Two print heads travel over the goods in this part, at 800 mm/s and with up to 9 N from the belt. Zero is the axis of its 8 mm guide rod at mid-length; x points toward the beam, y along the rod, z up. It slides in two bushes, 12 across and 12 long. A steel edge, 1 mm thick, hangs at x 9.5 down to z 28 and can stop it turning. The belt, 6 wide, has its back at x 16, z 6.75; a sensor above it has screws 22 apart. The heads, 28.4 wide, fill x -51 to -15 at y -17 and 17. Their snouts, 17 x 14, reach z -37.5, black at x -42 and colour at x -24. A contact board, 60 x 71 x 1.6, stands behind them. Snap latches, x -51 to -32, hold them down and catch at z 6. A jaw under the belt takes two M3 screws at x 8.5, 11 apart. A lid is screwed on top at x -97, y -28 and 28, and at x -57, y -28. A magnet, 6 x 3, on the near end stop holds the part parked, at x -3.5, z 14. The end stops are 393 apart, for 325 of travel. A stalled lift can push up with 125 N on the black snout alone, at x -42. Ink and sugar dust; 100 a year.

Travel and stops leave exactly 68 mm of length. Head pockets, bush seats and belt arm must all agree, so I make them one piece, printed in PETG with the floor down and with supports.

The bushes sit at the two ends, 49 mm between centres, for the longest base. Their seats are reamed, since a printed bore isn't true enough. Two forks, 12 mm long with 1.4 mm slots, straddle the steel edge. In a stall they share 125 x 42 / 30.5 = 172 N, which bends each fork's wall on the heads' side. A 2.5 mm wall would see about 24 MPa across its layers, and printed PETG can part there at about 25 MPa. So I make this wall 4 mm thick, which brings it down to about 9 MPa.

The pockets are 29 wide on a 3 mm floor. Each window leaves its own snout 0.3 mm a side, and as the snouts lie 18 mm apart in x, neither head fits the wrong pocket. Recesses in the pocket walls hold the latches, and scallops 16 mm wide give fingers a grip.

The arm lies on the belt's back and carries the sensor on top.

CAD program (FreeCAD, mm):

```python
"""Carriage."""

import FreeCAD as App
import Part
from FreeCAD import Vector
import math

CELL = 20
CLEAR = {2.2: 2.5, 2.5: 2.9, 2.9: 3.2, 3: 3.4, 4: 4.5, 5: 5.5}  # clearance holes
PILOT = {2.2: 1.85, 2.9: 2.4, 4.2: 3.4}  # pilot holes for tapping screws
PCB_T = 1.6
PLATE_T, PLATE_GAP = 6, 2
BELT_PITCH = 2
PULLEY_TEETH = 20
PITCH_R = PULLEY_TEETH * BELT_PITCH / (2 * math.pi)
BELT_BACK = 0.38
JAW_SIDE = 4.5
JAW_HOLE = 7.5
JAW_PITCH = 11
JAW_POCKET = 2
COLUMN_FACE = 58
LIFT_PLATE_X = COLUMN_FACE - PLATE_GAP - PLATE_T
BEAM_X = LIFT_PLATE_X - CELL / 2
SCAN_Z = (146, 194)
SCAN_T = 1
SCAN_WEB_X = BEAM_X - CELL / 2
SCAN_TOP = 16
SCAN_LIP = 8
ROD_X = 5
ROD_Z = 158
ROD_D = 8
SCAN_BELT_X = 21
CARRIAGE_W = 68
CARRIAGE_X = (-103, -9)
CARRIAGE_Z = (-35.6, 26)
CARRIAGE_WALL = 2.5
CARRIAGE_FLOOR, POCKET_X, POCKET_W, POCKET_PITCH = 3, -51.3, 29, 34
BUSH_D, BUSH_L, BUSH_SUNK, BUSH_SCREW, HOUSING_L = 12, 12, 3.4, (-8, 4.6), 18
MAGNET, MAGNET_AT, MAGNET_SUNK = (6, 3), (-3.5, 14), 0.6  # a pair that holds the carriage parked
ARM_L, ARM_TOP, FORK_L, FORK_WALL = 32, 12.8, 12, 4  # the wall on the heads' side, which a stalled lift bends
SENSOR_HOLES = 22
NOZZLE_X = -28
SNOUT = (17, 14)
STAGGER = 18
INLET_HEIGHT = 14
SCALLOP_X, SCALLOP_Z, SCALLOP_W = -23, 18, 16  # finger room beside the cartridges
HEAD_BOARD, HEAD_BOARD_Z, HEAD_BOARD_SCREW = (60, 71), 1.5, 19
LATCH_X = (-51, -32)
LATCH_CATCH = 6
LID_SCREWS = [(-97, -28), (-97, 28), (-57, -28)]
X, Y, Z = Vector(1, 0, 0), Vector(0, 1, 0), Vector(0, 0, 1)


def about(middle, size):
    return middle - size / 2, middle + size / 2


def block(x, y, z):
    """A box between the limits x, y and z."""
    return Part.makeBox(abs(x[1] - x[0]), abs(y[1] - y[0]), abs(z[1] - z[0]), Vector(min(x), min(y), min(z)))


def peg(at, way, d, length):
    """A cylinder from a point along a direction."""
    return Part.makeCylinder(d / 2, length, Vector(*at), way)


def prism(corners, y):
    """A polygon of x and z, extruded between the limits y."""
    points = [Vector(a, y[0], b) for a, b in corners]
    return Part.Face(Part.makePolygon(points + points[:1])).extrude(Vector(0, y[1] - y[0], 0))


BELT_DX = SCAN_BELT_X - ROD_X

BACK_IN = CARRIAGE_X[1] - CARRIAGE_WALL
FLOOR_Z, ARM_Z = CARRIAGE_Z[0] + CARRIAGE_FLOOR, PITCH_R + BELT_BACK
ARM_T = ARM_TOP - ARM_Z
NOZZLE_DX = NOZZLE_X - ROD_X
POCKETS, LANES = about(0, POCKET_PITCH), about(0, STAGGER)

(left, back), (bottom, top), wall, half = CARRIAGE_X, CARRIAGE_Z, CARRIAGE_WALL, CARRIAGE_W / 2
pocket = POCKET_X - wall
lip = about(SCAN_WEB_X - SCAN_TOP + SCAN_T / 2 - ROD_X, SCAN_T + 0.4)
lip_z = SCAN_Z[1] - SCAN_LIP - ROD_Z

carriage = prism([(back, bottom), (back, top), (left, top), (left, bottom + pocket - left), (pocket, bottom)], about(0, CARRIAGE_W))
carriage = carriage.cut(prism([(pocket - 4, bottom + 8), (pocket, bottom + 8), (pocket, top), (left + wall, top), (left + wall, bottom + 4 + pocket - left - wall)], about(0, CARRIAGE_W - 2 * wall)))
carriage = carriage.cut(block((pocket, BACK_IN), about(0, CARRIAGE_W - 2 * wall), (INLET_HEIGHT - 5, top)))
carriage = carriage.cut(block((BACK_IN - PCB_T - 0.2, BACK_IN), about(0, HEAD_BOARD[0] + 0.6), (HEAD_BOARD_Z - HEAD_BOARD[1] / 2, top)))
for x, y in zip(LANES, POCKETS):  # cartridge pockets, nozzle windows that take only their own head, and the latches' catches
    carriage = carriage.cut(block((POCKET_X, BACK_IN), about(y, POCKET_W), (FLOOR_Z, top)))
    carriage = carriage.cut(block(about(NOZZLE_DX + x, SNOUT[0] + 0.6), about(y, SNOUT[1] + 0.6), (bottom, top)))
    carriage = carriage.cut(block((LATCH_X[0] - 0.3, LATCH_X[1] + 0.3), about(y, POCKET_W + 2), (0, LATCH_CATCH)))

# finger scallops, round below and open at the top
near, far = about(SCALLOP_X, SCALLOP_W)
start, end = Vector(near, -half, SCALLOP_Z), Vector(far, -half, SCALLOP_Z)
arc = Part.Arc(start, Vector(SCALLOP_X, -half, SCALLOP_Z - SCALLOP_W / 2), end).toShape()
sides = Part.makePolygon([end, Vector(far, -half, top), Vector(near, -half, top), start])
carriage = carriage.cut(Part.Face(Part.Wire([arc] + sides.Edges)).extrude(Y * CARRIAGE_W))

for x, y in LID_SCREWS:
    carriage = carriage.fuse(prism([(x + 4, top), (x - 4, top)] + [(at, bottom + 2 + pocket - at) for at in about(x, 8)], about(y, 8)))
    carriage = carriage.cut(peg((x, y, top), -Z, PILOT[2.9], 9))
carriage = carriage.fuse(block((back, MAGNET_AT[0] + 4.5), (-half, 6 - half), (BUSH_D / 2 + 1, lip_z - 7)))  # holds the parking magnet
carriage = carriage.removeSplitter()

for side in (-1, 1):  # bush housings, and forks that ride on the rail's lip
    ends = side * half, side * (half - FORK_L)
    carriage = carriage.fuse([
        peg((0, side * half, 0), -side * Y, BUSH_D + 5, HOUSING_L),
        block((back, 0), (side * half, side * (half - HOUSING_L)), about(0, BUSH_D + 4)),
        block((BACK_IN, lip[1] + wall), ends, (lip_z - 7, lip_z - 1)),
        block((lip[0] - FORK_WALL, lip[1] + wall), ends, (lip_z - 1, lip_z + 5)),
    ])
    carriage = carriage.cut(block(lip, ends, (lip_z - 1, lip_z + 5)))
    for d, depth in ((9.4, BUSH_SUNK), (PILOT[2.9], 13)):  # a screw's washer keeps the bush in
        carriage = carriage.cut(peg((BUSH_SCREW[0], side * half, BUSH_SCREW[1]), -side * Y, d, depth))
carriage = carriage.cut(peg((MAGNET_AT[0], -half, MAGNET_AT[1]), Y, MAGNET[0] + 0.2, MAGNET[1] + MAGNET_SUNK))
carriage = carriage.fuse(block((back, BELT_DX + JAW_SIDE), about(0, ARM_L), (ARM_Z, ARM_TOP)))  # arm for belt and sensor

# bush seats and the rod's way between them, revolved from the side of the bush screws
bush_r, rod_r = BUSH_D / 2, (ROD_D + 1.5) / 2
seat_end = half - BUSH_L - BUSH_SUNK
steps = [(bush_r + 0.5, half), (bush_r, half - 0.5), (bush_r, seat_end), (rod_r, seat_end - (bush_r - rod_r))]
points = [Vector(0, half, 0)] + [Vector(-r, y, 0) for r, y in steps]
points += [Vector(-r, -y, 0) for r, y in reversed(steps)] + [Vector(0, -half, 0)]
profile = Part.Face(Part.makePolygon(points + points[:1]))
profile.rotate(Vector(0, 0, 0), Y, math.degrees(math.atan2(BUSH_SCREW[1], -BUSH_SCREW[0])))
carriage = carriage.cut(profile.revolve(Vector(0, 0, 0), Y, 360))

for y in about(0, JAW_PITCH):
    carriage = carriage.cut(peg((BELT_DX - JAW_HOLE, y, ARM_Z), Z, CLEAR[3], ARM_T))
    # pockets for the jaw's lock nuts
    nut_r = 2.9 / math.cos(math.pi / 6)
    angles = [math.radians(30 + 60 * i) for i in range(6)]
    corners = [Vector(BELT_DX - JAW_HOLE + nut_r * math.cos(a), y + nut_r * math.sin(a), ARM_TOP) for a in angles]
    carriage = carriage.cut(Part.Face(Part.makePolygon(corners + corners[:1])).extrude(Z * -JAW_POCKET))
for y in about(0, SENSOR_HOLES):
    carriage = carriage.cut(peg((BELT_DX, y, ARM_Z), Z, PILOT[2.2], ARM_T))
carriage = carriage.fuse(peg((back, 0, HEAD_BOARD_SCREW), X, 6, 4))
# the board's screw, and the driver's way to it
carriage = carriage.cut(peg((BACK_IN, 0, HEAD_BOARD_SCREW), X, PILOT[2.2], 7))
carriage = carriage.cut(peg((left, 0, HEAD_BOARD_SCREW), X, 7, 9))

result = carriage.removeSplitter()
Part.show(result)
```
